- Supports a glue cartridge by its rim on a heated core, and gives a grip to draw the hot cartridge out.
- Datum: the core's top face and axis, in mm.
- Core: 25.6 bore, 29 outside, both edges chamfered by 0.4. A notch, 12.2 wide and 1.7 deep, runs outward through its right side.
- Cartridge: 25.4 diameter with a 29 rim, whose underside must lie 6 above the core.
- A 5 mm cable stands upright 25 from the axis, 45° round from the notch, in a nylon gland 11 across flats that rises 4 above the core's top. The part must never turn into either.
- The barrel's top is 5 below the core's, and a clamp's leg is 33.5 from the axis on the notch's side.
- Clamping load through it: up to 770 N. Pull at the grip: about 50 N.
- Up to 200 °C. 300 a year.

A loose ring, 6 mm thick, sets the rim's height. Its 25.6 mm bore matches the core's, and the outside is 30 mm. On the core's top, between the chamfers and without the notch, 770 N falls on some 65 mm²: 12 MPa, which 6061-T6 bears when hot.

An ear, 12 mm wide, reaches 23 mm from the axis, well short of the clamp's leg. If the ring could turn, the ear would strike the cable's gland, whose near side is at some 19 mm; even above the gland it would touch the cable, whose near side is at 22.5 mm. So a key, 1.5 mm deep, drops into the core's notch with 0.2 mm of play. It runs on under the ear and makes it 7.5 mm thick; 50 N at the tip gives under 4 MPa there. A gap of 3.5 mm remains below it for a hook or a flat tool.

It is milled from plate, key side first, then tumbled and anodised gold.

The part in build123d (millimetres):

```python
"""Lifter."""

import math
from build123d import *

COLLAR_D = 30
CORE_BORE = 25.6
LIFTER_T, LIFTER_EAR, LIFTER_EAR_W, LIFTER_KEY = 6, 23, 12, 1.5


def span(x0, x1, y0, y1, mode=Mode.ADD):
    with Locations(((x0 + x1) / 2, (y0 + y1) / 2)):
        Rectangle(abs(x1 - x0), abs(y1 - y0), mode=mode)


with BuildPart() as p:
    with BuildSketch() as s:
        Circle(COLLAR_D / 2)
        span(0, LIFTER_EAR, -LIFTER_EAR_W / 2, LIFTER_EAR_W / 2)
        fillet(s.vertices().group_by(Axis.X)[-1], 1.5)
        fillet([v for v in s.vertices() if abs(math.hypot(v.X, v.Y) - COLLAR_D / 2) < 0.01 and v.X > 0], 3.5)
    extrude(amount=LIFTER_T)
    with BuildSketch() as s:  # a key in the core's notch
        span(CORE_BORE / 2 - 3, LIFTER_EAR, -LIFTER_EAR_W / 2, LIFTER_EAR_W / 2)
        fillet(s.vertices().group_by(Axis.X)[-1], 1.5)
    extrude(amount=-LIFTER_KEY)
    Hole(CORE_BORE / 2)

result = p.part
```
